A centrifuge rotor has twelve slots, each 32.6 mm wide, with two 6 mm trunnions facing each other across it. The trunnions' tips are 26 mm apart, and their horizontal flats 4.76 mm. From each pair hangs the part wanted here, which carries two steel sleeves side by side along the slot, 13 mm to either side of the pivot. A sleeve is 18.3 mm across and widens at 45° to 21.3 mm, starting 2.25 mm above the pivot axis. At top speed the part swings level and each sleeve pulls 700 N. Staff must hang it and take it off without tools, yet it may never come off in a run. It is autoclaved at 121 °C, and 36,000 are needed a year.

Two rings and two ears in one small, highly loaded piece, 36,000 times a year, suit metal injection moulding. The steel is 420, hardened against wear at the pivots.

Each ear, 2.6 mm thick, has a keyhole: a 6.3 mm eye over a 5.2 mm throat that opens downward. The throat passes the trunnion's flats only when the holder is stood on end. Hanging or swung out, the load pulls the closed top of the eye onto the trunnion.

The rings are 11 mm deep, 8 of them below the pivot, so the holder hangs stably. The outer ring is 25.5 mm across and the inner one 24, so an empty holder hangs with its outer ring down. The bores start at 18.8 mm, with a 45° seat for the sleeve's shoulder, and widen slightly downward as draft.

A 4 mm rib ties the rings together. Nearly all walls lie between about 2.5 and 5 mm, and the flat underside carries the part through sintering.

CAD program (CadQuery, mm):

```python
"""Holder. Two deep rings between two ears, for sleeves that pull 700 N each at top speed; the origin lies on its pivot.
Its weight lies under the pivot and toward the outer ring, so an empty holder hangs tilted, and its sleeves pull it level."""

import math

import cadquery as cq

DRAFT = 1
HOLDER_TOP, HOLDER_DROP, HOLDER_RINGS, HOLDER_HOLE, HOLDER_SEAT, TUBE_PITCH, HOLDER_W = 3, 8, (24, 25.5), 18.8, 0.5, 26, 31.8  # the inner ring, then the outer
EAR_W, EAR_T, EAR_R, EAR_SHOULDER, HOLDER_WINDOW, HOLDER_RIB, EYE_D, THROAT_W = 19, 2.6, 7.5, 6, 16, 4, 6.3, 5.2  # window, rib and keyhole


def keyhole():
    """Its throat passes the trunnion's flats when the empty holder is stood on end; hanging or swung out, its load pulls the closed side of the eye onto the trunnion."""
    return (
        cq.Sketch()
        .circle(EYE_D / 2)
        .push([(0, -HOLDER_DROP / 2)])
        .rect(THROAT_W, HOLDER_DROP)
        .reset()
        .clean()
    )


def window_edges(z, offset):
    """The outline of the window between the rings, the rib and an ear, widened by the offset."""
    r = 0.7
    pitch = TUBE_PITCH / 2
    x, top, bottom = HOLDER_WINDOW / 2 - r, HOLDER_W / 2 - EAR_T - r, HOLDER_RIB / 2 + r
    a, b = (d / 2 + r for d in HOLDER_RINGS)
    inner, outer = cq.Vector(-pitch, 0, z), cq.Vector(pitch, 0, z)
    left, right, up, down = cq.Vector(-1, 0, 0), cq.Vector(1, 0, 0), cq.Vector(0, 1, 0), cq.Vector(0, -1, 0)

    # centres of the corner fillets, clockwise, each with the directions to its two tangent points
    c1 = cq.Vector(-x, top, z)
    c2 = cq.Vector(x, top, z)
    c3 = cq.Vector(x, math.sqrt(b**2 - (pitch - x) ** 2), z)
    c4 = cq.Vector(pitch - math.sqrt(b**2 - bottom**2), bottom, z)
    c5 = cq.Vector(-pitch + math.sqrt(a**2 - bottom**2), bottom, z)
    c6 = cq.Vector(-x, math.sqrt(a**2 - (pitch - x) ** 2), z)
    corners = [
        (c1, left, up),
        (c2, up, right),
        (c3, right, (outer - c3).normalized()),
        (c4, (outer - c4).normalized(), down),
        (c5, down, (inner - c5).normalized()),
        (c6, (inner - c6).normalized(), left),
    ]
    rings = {2: (outer, HOLDER_RINGS[1] / 2 - offset), 4: (inner, HOLDER_RINGS[0] / 2 - offset)}

    edges = []
    for i, (c, u, v) in enumerate(corners):
        start, middle, end = (c + n * (r + offset) for n in (u, (u + v).normalized(), v))
        edges.append(cq.Edge.makeThreePointArc(start, middle, end))
        next_c, next_u, _ = corners[(i + 1) % len(corners)]
        following = next_c + next_u * (r + offset)
        if i in rings:
            centre, radius = rings[i]
            middle = centre + ((end - centre) + (following - centre)).normalized() * radius
            edges.append(cq.Edge.makeThreePointArc(end, middle, following))
        else:
            edges.append(cq.Edge.makeLine(end, following))
    return edges


plan = cq.Sketch().rect(EAR_W + 2 * EAR_SHOULDER, HOLDER_W).vertices().chamfer(EAR_SHOULDER).reset()
for s, d in zip((-1, 1), HOLDER_RINGS):
    plan = plan.push([(s * TUBE_PITCH / 2, 0)]).circle(d / 2).reset()
plan = (
    plan.clean()
    .vertices()
    .filter(lambda v: abs(v.X) > EAR_W / 2 - 1 and abs(v.Y) > 1)
    .fillet(2.5)
    .reset()
)

height = HOLDER_DROP + EAR_R + 1
draft = height * math.tan(math.radians(DRAFT / 2))
foot = plan.faces().val().moved(cq.Location((0, 0, -HOLDER_DROP))).outerWire()
head = foot.offset2D(-draft, "intersection")[0].moved(cq.Location((0, 0, height)))
holder = cq.Workplane(obj=cq.Solid.makeLoft([foot, head]))

lower = window_edges(-HOLDER_DROP, 0)
upper = window_edges(height - HOLDER_DROP, draft)
walls = [cq.Face.makeRuledSurface(e, f) for e, f in zip(lower, upper)]
ends = [cq.Face.makeFromWires(cq.Wire.assembleEdges(edges)) for edges in (lower, upper)]
window = cq.Workplane(obj=cq.Solid.makeSolid(cq.Shell.makeShell(walls + ends)))
holder = holder.cut(window).cut(window.mirror("XZ"))

holder = holder.cut(
    cq.Workplane("XY", origin=(0, 0, HOLDER_TOP)).box(
        3 * TUBE_PITCH, HOLDER_W - 2 * EAR_T, EAR_R, centered=(True, True, False)
    )
)

side = (
    cq.Sketch()
    .push([(0, (HOLDER_TOP - HOLDER_DROP) / 2)])
    .rect(3 * TUBE_PITCH, HOLDER_TOP + HOLDER_DROP)
    .reset()
    .circle(EAR_R)
    .clean()
    .vertices()
    .filter(lambda v: abs(v.X) < EAR_R)
    .fillet(2)
    .reset()
)
holder = holder.intersect(cq.Workplane("XZ").placeSketch(side).extrude(HOLDER_W, both=True))

for s in (-1, 1):
    holder = holder.cut(
        cq.Workplane("XZ", origin=(0, s * HOLDER_W / 2, 0))
        .placeSketch(keyhole())
        .extrude(EAR_T + 0.5, both=True)
    )

for x in (-TUBE_PITCH / 2, TUBE_PITCH / 2):  # drafted bores, with seats for the sleeves' shoulders
    bore = cq.Solid.makeCone(
        HOLDER_HOLE / 2 + 0.1, HOLDER_HOLE / 2, HOLDER_TOP + HOLDER_DROP, pnt=cq.Vector(x, 0, -HOLDER_DROP)
    )
    seat = cq.Solid.makeCone(
        HOLDER_HOLE / 2 - HOLDER_SEAT,
        HOLDER_HOLE / 2 + HOLDER_SEAT,
        2 * HOLDER_SEAT,
        pnt=cq.Vector(x, 0, HOLDER_TOP - 2 * HOLDER_SEAT),
    )
    holder = holder.cut(cq.Workplane(obj=bore)).cut(cq.Workplane(obj=seat))

result = holder
```
